- Anchors a lathe tool post in the T-slot of the top slide; the post's central stud pulls it up against the slot's lips.
- Stud: M14 × 1.5, square to the plate and at its centre. The threaded foot is 10.5 long, with a 1.1 chamfer at its end, and must not stand out below.
- Pull: 36 kN when the post's nut is tight.
- Slots differ from lathe to lathe, up to 42 mm wide and 10 mm high. One article must serve them all, and owners can do simple milling.
- Oil, coolant and swarf; hardly ever moved once fitted.
- 3,000 a year.

No finished T-nut fits every lathe, so this is a blank that the owner mills to size. That decides the material: C45 flat bar, left soft so that a small mill can cut it, and blackened against rust.

At 46.5 × 60 × 11 mm it is larger than the largest slot in width and height, so there is stock to remove on every lathe. The stud's hole goes through the centre. What counts is the thread left in the thinned plate, about 9.5 mm thick for the highest slot. The 0.5 chamfer at the upper mouth and the 1.1 chamfer on the stud's end leave 7.9 mm in mesh. The plate's thread has at least 30 mm² in shear per mm of length, so 36 kN makes about 150 MPa. Soft C45 yields in shear at about 175 MPa, so this holds, with little to spare. The limit comes at 6.9 mm in mesh, a plate 8.5 mm thick: in slots lower than about 9 mm the blank as drawn, thinned all over, misses the full 36 kN. The leaflet packed with it must tell owners of such slots to thin only the sides that go under the lips, and to leave the middle standing up in the slot's mouth, below the slide's top. A middle left at 11 mm keeps 9.4 mm in mesh, which makes about 130 MPa. The uncut 11 mm hides the stud's 10.5 mm foot, but a plate thinned in the middle does not. Its owner has to shorten the foot by as much as the middle is thinned, and chamfer its end again, or it will press on the slot's floor.

All outer edges have the same 0.5 chamfer, and there are no other features to get in the way of the owner's cuts.

The part in OpenSCAD (millimetres):

```openscad
// T nut plate.

$fn = 96;

EDGE = 0.5;
PLATE_W = 46.5;
PLATE_L = 60;
PLATE_T = 11;
STUD_M = 14;

eps = 0.01;

module outline() {
    hull() {
        square([PLATE_W - 2 * EDGE, PLATE_L], center = true);
        square([PLATE_W, PLATE_L - 2 * EDGE], center = true);
    }
}

module blank() {
    hull() {
        translate([0, 0, EDGE])
            linear_extrude(PLATE_T - 2 * EDGE)
                outline();
        linear_extrude(PLATE_T)
            offset(delta = -EDGE)
                outline();
    }
}

// Stud hole, chamfered at both ends
module stud_hole() {
    r = STUD_M / 2;
    rotate_extrude()
        polygon([
            [0, -eps],
            [r + EDGE + eps, -eps],
            [r, EDGE],
            [r, PLATE_T - EDGE],
            [r + EDGE + eps, PLATE_T + eps],
            [0, PLATE_T + eps]
        ]);
}

difference() {
    blank();
    stud_hole();
}
```
